A chest of three drawers needs a cross member above each drawer. It ties the two side walls together at the front and closes the view through the finger gap. The uppermost one also supports the front edge of the chest's top.

- The side walls stand 769 mm apart. Each has two 6 mm dowel holes, 11 mm deep and 22 mm apart in height, for dowels 30 mm long. The upper hole lies 12 mm below the member's top, and both lie 9 mm behind the wall's front edge.
- The finger gap is 25 mm high, and its upper edge is level with the member's top.
- The drawer box below passes 63 mm under that top edge.
- Load: up to 100 N at mid-span, shared with the top board.
- Dry indoor room, painted furniture.
- 60 a year.

A straight member with holes only in its ends can be sawn from MDF board, drilled in a jig and painted.

I make it 769 x 18 x 46 mm. The 46 mm height covers the 25 mm gap with 21 mm to spare and leaves 17 mm above the drawer box. If it carried the 100 N alone, the bending stress would be 100 x 769/4 / (18 x 46²/6) = 3 MPa, which MDF stands easily. It would sag about 2.6 mm, so it does rely on the top board for stiffness.

Each end has two 6 mm holes, 11 mm above and below the middle. They are 20 mm deep. With the 11 mm in the wall, that leaves a 30 mm dowel 1 mm for glue, and puts the longer grip in the board's weaker edge.

CAD program (FreeCAD, mm):

```python
"""Front rail."""

import FreeCAD as App
import Part
from FreeCAD import Vector

CHEST_W = 805
BOARD_T = 18
INNER_W = CHEST_W - 2 * BOARD_T
RAIL_H = 46
DOWEL_D = 6
DOWEL_EDGE = 20
DOWEL_INSET = 12
X = Vector(1, 0, 0)
BOTH = (-1, 1)


def holes(d, depth, along, *points):
    return [Part.makeCylinder(d / 2, depth, Vector(*p), along) for p in points]


def drilled(board, table):
    """Holes from rows of (diameter, depth, along, points)."""
    tools = []
    for d, depth, along, points in table:
        tools += holes(d, depth, along, *points)
    return board.cut(tools)


def cross_dowel_zs(height):
    return [s * (height / 2 - DOWEL_INSET) for s in BOTH]


def cross_board_holes(height):
    return [(DOWEL_D, DOWEL_EDGE, X * -s, [(s * INNER_W / 2, 0, z) for z in cross_dowel_zs(height)]) for s in BOTH]


def cross_board(height):
    board = Part.makeBox(INNER_W, BOARD_T, height, Vector(-INNER_W / 2, -BOARD_T / 2, -height / 2))
    return drilled(board, cross_board_holes(height))


def make_front_rail():
    return cross_board(RAIL_H)


result = make_front_rail()
Part.show(result)
```
